This pinion drives the most heavily stressed tooth flanks in a small servo, and it is also the bearing of its compound gear.

- It turns on a fixed, hardened and ground 2 mm h6 pin, at up to 830 rpm, greased.
- It drives a steel wheel of 36 teeth, module 0.4, 20 degrees, shift -0.4, at 9.2 mm centres. The wheel's face lies from 31.1 to 33.1 above the servo's underside. Reduction 3.6 to 1.
- It carries a brass wheel with a 3 mm H7 bore, whose web lies from 28.6 to 30.6, and must turn it without slip.
- Fixed thrust faces at 28.4 and 33.5.
- Stall: 0.135 N m, or 61 N at the driven wheel, in both directions.
- Yearly need: 100,000.

The ratio fixes 10 teeth. A shift of +0.4 takes out nearly all the undercut, balances the wheel's -0.4 and keeps the centres at 9.2 mm.

61 N on 2 mm of face gives 61 / (2 x 0.4 x 0.3) = 254 MPa at the root, and the small tooth curves press hard on each other. I choose 42CrMo4 bar, already quenched and tempered to 30 HRC, so nothing distorts after hobbing.

The teeth run from 30.6 to 33.3 and cover the whole wheel even when the gear floats by its 0.2 mm of end play. Below them a 3.03 mm spigot takes the brass wheel, 0.008 to 0.030 mm tight. It is thinner than the 3.32 mm tooth root, so the hob runs out over it. It ends at 28.4, 0.2 mm beyond the web, and so carries the thrust. The bore is reamed to 2.03 mm after pressing and runs straight on the pin.

The model, in CadQuery:

```python
"""Second pinion."""

import math
import cadquery as cq


class Gear:
    def __init__(self, module, teeth, shift, backlash, z, face):
        self.module = module
        self.teeth = teeth
        self.shift = shift
        self.backlash = backlash
        self.z = z
        self.face = face


PRESSURE_ANGLE = 20
PINION_2 = Gear(0.4, 10, 0.4, 0.01, 30.6, 2.7)
PIN_D = 2
GEAR_BORE = PIN_D + 0.03  # reamed after the wheel has been pressed on
SPIGOT_2_D = 3
PRESS_2 = 0.03
SPIGOT_PROUD = 0.2
BREAK = 0.1
HUB_2_WEB = 2
SPIGOT_2_END = PINION_2.z - HUB_2_WEB - SPIGOT_PROUD


def tip_r(gear):
    return gear.module * (gear.teeth / 2 + 1 + gear.shift)


def root_r(gear):
    return gear.module * (gear.teeth / 2 - 1.25 + gear.shift)


def tooth_gaps(gear):
    """The involute gaps of a gear that has a tooth on +x, from its lower face up."""
    angle, pitch_r = math.radians(PRESSURE_ANGLE), gear.module * gear.teeth / 2
    base_r, root, outer = pitch_r * math.cos(angle), root_r(gear), tip_r(gear) + 0.01
    tooth = gear.module * (math.pi / 2 + 2 * gear.shift * math.tan(angle)) - gear.backlash

    def flank(r, side):
        roll = math.acos(min(base_r / r, 1))
        half = math.pi / gear.teeth - tooth / (2 * pitch_r) - (math.tan(angle) - angle) + (math.tan(roll) - roll)
        return r * math.cos(half), side * r * math.sin(half)

    start = max(base_r, root)
    middle = (start + outer) / 2
    gap = (
        cq.Workplane("XY", origin=(0, 0, gear.z))
        .moveTo(*flank(root, 1))
        .lineTo(*flank(start, 1))
        .threePointArc(flank(middle, 1), flank(outer, 1))
        .lineTo(outer + gear.module, 0)
        .lineTo(*flank(outer, -1))
        .threePointArc(flank(middle, -1), flank(start, -1))
        .lineTo(*flank(root, -1))
        .close()
        .extrude(gear.face)
        .val()
    )
    return (
        cq.Workplane("XY")
        .polarArray(0, 180 / gear.teeth, 360, gear.teeth)
        .eachpoint(lambda loc: gap.moved(loc))
    )


gear = PINION_2
bore = GEAR_BORE
spigot_d = SPIGOT_2_D + PRESS_2
spigot_end = SPIGOT_2_END

blank = (
    cq.Workplane("XY", origin=(0, 0, spigot_end))
    .circle(spigot_d / 2)
    .extrude(gear.z - spigot_end)
    .edges("<Z")
    .chamfer(BREAK)
    .union(cq.Workplane("XY", origin=(0, 0, gear.z)).circle(tip_r(gear)).extrude(gear.face))
    .faces(">Z")
    .workplane()
    .hole(bore)
    .edges("%CIRCLE")
    .edges(cq.selectors.RadiusNthSelector(0))
    .chamfer(BREAK)
)

result = blank.cut(tooth_gaps(gear))
```
